Two straps hold a touch screen from behind in the sloping front of an instrument. Positions are from the middle of the front boss's face: rearward, then up.
- Each strap is screwed to two plastic bosses with level faces that look down, about 6 mm across, at 0/0 and 157.9/29.9 mm. They take 2.9 mm tapping screws with 5.5 mm heads.
- The screen's flat back starts 8.3 mm behind the front boss's middle, at the height of its face. It rises rearward at 12° for 144 mm, and the strap must lie against it.
- The screen weighs 0.52 kg, shared by both straps. A finger's tap adds 1 N, at worst over one strap.
- The screen's electronics box stands out of its back and ends 35 mm to one side of the strap's centre line.
- Indoors, inside a closed housing.
- 2,000 a year, two in each instrument.

The bosses are level and the screen slopes, so the strap needs two bends of 12°: a straight middle along the screen's back, and a level end at each boss. Laser-cut and bent DC01 does this without a tool of its own at 2,000 a year. Zinc keeps it from rusting.

One strap carries half the screen and a tap, 0.52 x 9.81 / 2 + 1 = 3.6 N. With a section of 16 x 2 mm it gives way by at most 3.6 x 161³ / (48 x 210,000 x 10.7) = 0.14 mm. In 1 mm sheet that would be eight times as much, 1.1 mm, and the screen would move under the finger.

The 3.8 mm holes leave 0.9 mm of play round the screws, which takes up the spread of two bends, and the screw heads still cover them. They sit 8.5 mm from the bends, so bending doesn't pull them out of round. At 16 mm wide, the strap stays 27 mm clear of the electronics box.

The part in FreeCAD (millimetres):

```python
"""Screen strap, drawn where it sits in the instrument: y runs rearward and z up.
The middle of the front boss's face is at (0, -119.6, 191.1)."""

import FreeCAD as App
import Part
from FreeCAD import Vector

WALL = 3
THICK = 2
CLEAR = {2: 2.4, 3: 3.4, 4: 4.5}
TOP_Z = 194
BEZEL_Y, BEZEL_TILT = -160, 12
BEZEL = App.Placement(Vector(0, BEZEL_Y, TOP_Z), App.Rotation(Vector(1, 0, 0), BEZEL_TILT))
WINDOW_AT = 119
SCREEN_L = 144
SCREEN_T = 10
STRAP_W = 16
STRAP_TAB = 15
SCREEN = BEZEL * App.Placement(Vector(0, WINDOW_AT, -WALL), App.Rotation())
STRAP_BENDS = [SCREEN.multVec(Vector(0, s * SCREEN_L / 2, -SCREEN_T - THICK / 2)) for s in (-1, 1)]
STRAP_HOLES = [p + Vector(0, s * 8.5, 0) for s, p in zip((-1, 1), STRAP_BENDS)]


def bent(points, t, width):
    """A strip of sheet along its middle line, with an inside radius of one thickness."""
    across = Vector(1, 0, 0)
    normals = [across.cross(q - p).normalize() for p, q in zip(points, points[1:])]
    offsets = [(m + n) * (t / 2 / (1 + m.dot(n)))
               for m, n in zip(normals[:1] + normals, normals + normals[-1:])]
    upper = [p + o for p, o in zip(points, offsets)]
    lower = [p - o for p, o in zip(points, offsets)]
    outline = upper + lower[::-1]
    strip = Part.Face(Part.makePolygon(outline + outline[:1])).extrude(across * width)
    strip.translate(across * (-width / 2))

    for i in range(1, len(points) - 1):
        inside, outside = upper[i], lower[i]
        if normals[i - 1].dot(points[i + 1] - points[i]) < 0:
            inside, outside = outside, inside
        for corner, radius in ((inside, t), (outside, 2 * t)):
            edges = [e for e in strip.Edges if e.CenterOfMass.distanceToPoint(corner) < 0.001]
            strip = strip.makeFillet(radius, edges)
    return strip


a, b = STRAP_BENDS
tab = Vector(0, STRAP_TAB, 0)
strap = bent([a - tab, a, b, b + tab], THICK, STRAP_W)
for p in STRAP_HOLES:
    strap = strap.cut(Part.makeCylinder((CLEAR[3] + 0.4) / 2, 2 * THICK, p - Vector(0, 0, THICK)))

result = strap
Part.show(result)
```
